This is the work surface of a wheeled bench that carries a robot arm and a stock of round blanks. Positions are from its centre, x lengthwise.

- It covers a frame of 1,426 × 776 mm and must pass a 950 mm doorway.
- Frame threads, M6: (±225, ±360), (±545, ±360), (±487, ±240), (±677, ±240).
- Between supports the largest open bay is 934 × 690 mm.
- The arm's riser, 245 mm square, stands at (582, 0). Its four M10 bolts, ±95 mm from there, go on into the frame. A lead comes up through its 70 mm bore.
- It locates at least 18 blanks, of 40 or 85 mm diameter. The open gripper sweeps 115 mm round a blank's axis.
- Load 600 N, spread; oil and coolant; bare hands.
- At most 35 kg.
- 200 a year.

Pitch comes first: 115 mm of gripper plus half an 85 mm neighbour is 157.5 mm, so the nests stand 160 mm apart. Four columns of five fit on the side away from the arm, 20 in all. Each nest has two steps, 90 mm across and 3.5 mm deep, then 41 mm across down to 7 mm, so both blank sizes use the same place.

That depth asks for a 10 mm plate, which leaves a 3 mm floor. In steel it would weigh about 90 kg; in 6061 it is 30 kg. Taken as plain plate, the open bay sags 0.074 × 517 × 0.69⁴ / (69×10⁹ × 0.01³) = 0.13 mm; the nests add a little.

It is routed on the mill to 1,450 × 800 mm, turned over to break the lower edges, and anodised. The M6 holes are countersunk, so no head stands in a blank's way. A 70 mm hole passes the lead.

The model, in FreeCAD:

```python
"""Top."""

import FreeCAD as App
import Part
from FreeCAD import Vector

ARM_X = 582
CLEARANCE = {2.5: 2.9, 3: 3.4, 4: 4.5, 5: 5.5, 6: 6.6, 8: 9, 10: 11}
SUNK_HEAD = 2.24  # ISO 10642: head across, in thread diameters
FINGER_PLACES = range(37, 102, 8)  # closer than a jaw's stroke, so that every diameter from 32 to 180 can be gripped
FINGER_R = 17
TOP_LENGTH = 1450
TOP_WIDTH = 800
TOP = 10
NEST_R, NEST_DEPTH, NEST_PITCH, NEST_FIRST = 45, 3.5, 160, -625
INNER_NEST_R, INNER_NEST_DEPTH = FINGER_PLACES[0] - FINGER_R + 0.5, 7  # for the blank that the fingers are set to
NESTS = [(NEST_FIRST + i * NEST_PITCH, j * NEST_PITCH) for i in range(4) for j in range(-2, 3)]
RAIL_HOLE_Y = 360
TOP_SCREW_X = (225, 545)
MEMBER_SCREW_Y = 240
RISER_BORE_R = 35
RISER_BOLT = 95
MEMBER_X = ARM_X - RISER_BOLT
ANGLE_SCREW_X = ARM_X + RISER_BOLT
SIDES = (-1, 1)


def both_sides(places):
    return sorted(side * place for side in SIDES for place in places)


def clear(x, y, size, sunk=False):
    r = CLEARANCE[size] / 2
    hole = Part.makeCylinder(r, TOP + 0.7, Vector(x, y, -0.5))
    if sunk:
        sink_r = SUNK_HEAD * size / 2
        depth = sink_r - r
        hole = hole.fuse(Part.makeCone(r, sink_r + 0.2, depth + 0.2, Vector(x, y, TOP - depth)))
    return hole


def top_screws():
    return [*((x, side * RAIL_HOLE_Y) for side in SIDES for x in both_sides(TOP_SCREW_X)),
            *((x, side * MEMBER_SCREW_Y) for side in SIDES for x in both_sides((MEMBER_X, ANGLE_SCREW_X)))]


RISER_BOLTS = [(a * RISER_BOLT, b * RISER_BOLT) for a in SIDES for b in SIDES]


def top_holes():
    return [*(clear(x, y, 6, sunk=True) for x, y in top_screws()), *(clear(ARM_X + x, y, 10) for x, y in RISER_BOLTS)]


top = Part.makeBox(TOP_LENGTH, TOP_WIDTH, TOP, Vector(-TOP_LENGTH / 2, -TOP_WIDTH / 2, 0))
top = top.makeFillet(4, [e for e in top.Edges if e.BoundBox.ZLength > TOP / 2])

cutters = []
for x, y in NESTS:
    nest = Part.makeCylinder(NEST_R, NEST_DEPTH + 1, Vector(x, y, TOP - NEST_DEPTH))
    inner_nest = Part.makeCylinder(INNER_NEST_R, INNER_NEST_DEPTH, Vector(x, y, TOP - INNER_NEST_DEPTH))
    cutters.append(nest.fuse(inner_nest))
cutters.append(Part.makeCylinder(RISER_BORE_R, TOP + 2, Vector(ARM_X, 0, -1)))  # way for the arm's lead
cutters += top_holes()

result = top.cut(cutters).removeSplitter()
Part.show(result)
```
